An engraver's spindle sits on a plate that is set to height by hand and then clamped. Three M5 x 25 screws on each side pass through that 10 mm plate and a 6 mm wide vertical slot in a second 10 mm plate behind it. You design what they pull against at the back. The screws are 46 apart.

The slot's centre is 51 from the slide's middle. The slide's side is at 45 and the rear plate's edge at 59, so there are 14 mm of width. No spanner gets in there, and loose pieces would fall out while the height is being set. The spindle unit weighs about 3 kg and the cutter pushes with 100 N at its tip, 172 mm below the middle screws. Coolant mist is about. We use 200 a year.

One threaded strip for all three screws can't turn and doesn't fall apart into loose nuts when the screws are slackened, so the height can be set from the front. It is 10 wide: that covers the 6 mm slot with 2 mm on each side and leaves 1 mm to the slide.

The clamp holds by friction. Sideways, 100 N at 172 mm makes 17 N m. The six screws' distances from their centre add up to 377 mm, so at a friction of 0.15 each must pull 305 N, and about 120 N more for the direct load. M5 has plenty in hand. The screws go through 20 mm of plate and leave 5 mm, which is the strip's thickness and the length of thread. In so short a thread, used again and again, steel wears better than aluminium.

The length is 108, which leaves 8 mm beyond the outer screws' centres. It is laser cut, drilled and tapped in a jig, and zinc plated against the mist.

The model, in build123d:

```python
"""Clamp strip. The origin is on the middle screw, 51 from the slide's middle; y runs up, and z = 0 is the face that lies on the slotted plate's back."""

from typing import NamedTuple
from build123d import *

PITCH = {3: 0.5, 4: 0.7, 5: 0.8, 6: 1, 8: 1.25}
CLEARANCE = {3: 3.4, 4: 4.5, 5: 5.5, 6: 6.6, 8: 9}
COUNTERBORE = {3: (6, 3.2), 4: (8, 4.5), 5: (9.5, 5.5), 6: (11, 6.5)}
COUNTERSINK = 2.24  # times the screw's diameter, ISO 10642
SEAT_DEPTH = 1
CLAMP_PITCH = 46
CLAMP_Z = 76
STRIP_T = 5


class Holes(NamedTuple):
    """Like holes in one face: the way that face looks ("+Z"), its level, the spots in the two other coordinates, and the depth.
    kind: tapped (blind), threaded (through), clear, counterbored or countersunk for a screw of that size; drilled, reamed (through) or dowel (reamed, blind) to that diameter."""
    kind: str
    size: float
    face: str
    level: float
    spots: list
    depth: float
    sunk: float = 0  # a counterbore's depth, where it isn't the usual one

    def counterbore(self):
        diameter, depth = COUNTERBORE[self.size]
        return diameter, self.sunk or depth

    def outward(self):
        return Vector(*[int(self.face[0] + "1") * (axis == self.face[1]) for axis in "XYZ"])

    def points(self):
        k = "XYZ".index(self.face[1])
        return [Vector(*spot[:k], self.level, *spot[k:]) for spot in self.spots]

    def mouths(self):
        return [Plane(origin=point, z_dir=self.outward()).location for point in self.points()]

    def drilled_depth(self):
        return self.depth + 2 * PITCH[self.size]


def drill(table):
    """Cuts a table of holes into the part that is being built."""
    for row in table.values():
        with Locations(*row.mouths()):
            if row.kind == "counterbored":
                CounterBoreHole(CLEARANCE[row.size] / 2, row.counterbore()[0] / 2, row.counterbore()[1], row.depth)
            elif row.kind == "countersunk":
                CounterSinkHole(CLEARANCE[row.size] / 2, COUNTERSINK * row.size / 2, row.depth, 90)
            else:
                Hole((CLEARANCE[row.size] if row.kind == "clear" else row.size) / 2, row.depth)
            if row.kind == "tapped":
                Hole((row.size - PITCH[row.size]) / 2, row.drilled_depth())


def grid(across, along):
    return [(u, v) for u in across for v in along]


def pair(half, about=0):
    return (about - half, about + half)


def box_corners(u0, u1, v0, v1, radius):
    return [(u0, v0, radius), (u1, v0, radius), (u1, v1, radius), (u0, v1, radius)]


def outline(corners):
    """A sketch from corners (u, v, radius), given anticlockwise."""
    with BuildSketch() as sketch:
        Polygon(*[corner[:2] for corner in corners], align=None)
        for u, v, radius in corners:
            if radius:
                fillet(sketch.vertices().sort_by_distance((u, v, 0))[0], radius)
    return sketch.sketch


CLAMP_SCREWS_Y = [CLAMP_Z + k * CLAMP_PITCH for k in (-1, 0, 1)]
CLAMP_STRIP = box_corners(*pair(5), *pair(CLAMP_PITCH + 8), 2)
CLAMP_STRIP_HOLES = {"clamp": Holes("threaded", 5, "+Z", 0, grid([0], [y - CLAMP_Z for y in CLAMP_SCREWS_Y]), STRIP_T)}
corners = CLAMP_STRIP
thickness = STRIP_T
table = CLAMP_STRIP_HOLES
windows = ()
beds = ()

with BuildPart() as part:
    extrude(outline(corners), -thickness)
    for window in windows:
        extrude(outline(window), -thickness, mode=Mode.SUBTRACT)
    for bed in beds:
        extrude(Plane.XY.offset(-thickness) * outline(bed), SEAT_DEPTH, mode=Mode.SUBTRACT)
    drill(table)

result = part.part
```
